Please design the ledge that carries one side of an equipment deck inside a steel-framed cabinet. Each cabinet has one left and one right, so 400 a year.

Measure back from the rear face of the front crossbar, and inward from the inner side of the posts.

- The crossbar is 22 mm high; the deck's underside lies 4 mm below its top.
- The rear post's front face is at 456. The rear panel's flange begins at 468.
- The deck has 4.5 mm holes at 92, 232 and 372, each 12 inward. Its turned-down lips begin 22 inward.
- A 22 mm tube crosses from side to side at 434 to 456, resting at the deck's level.

The deck is screwed down from above, with poor access below. With all it carries it weighs up to 20 kg, half on each side. Dry indoor air.

Half of 20 kg is about 100 N. Taken at the middle of the 456 mm span it gives 100 x 456 / 4 = 11,400 N mm. A 20 x 20 x 4 mm angle has about 357 mm³ left at its middle hole, so it sees some 32 MPa. S235 yields at 235.

The angle is sawn to 464 mm. Its front end butts on the crossbar, and its upright leg laps 8 mm along the side of the rear post, which gives a length to weld. That leaves 4 mm to the rear panel's flange. The level leg is 20 mm wide and stays 2 mm clear of the deck's lips.

The 4 mm thickness also holds the screws. Three M4 threads are tapped straight into the leg, with more than five turns each, so no nuts have to be held from below. They are symmetrical about the middle, so one piece turned round serves the other side. It is powder coated with the frame.

The part in CadQuery (millimetres):

```python
"""Deck bearer. The deck lies on z = 0; x runs inward from the inner side of the posts; y = 0 is the middle, 232 behind the crossbar's rear face."""

import cadquery as cq

BEARER = 20
BEARER_T = 4
BEARER_L = 464
DECK_SCREW_INSET, DECK_SCREWS = 12, (-140, 0, 140)


bearer = (
    cq.Workplane("XZ")
    .polyline([(0, 0), (0, -BEARER), (BEARER_T, -BEARER), (BEARER_T, -BEARER_T), (BEARER, -BEARER_T), (BEARER, 0)])
    .close()
    .extrude(BEARER_L / 2, both=True)
    .copyWorkplane(cq.Workplane("XY"))
    .pushPoints([(DECK_SCREW_INSET, y) for y in DECK_SCREWS])
    .hole(4, BEARER_T)
)

result = bearer
```
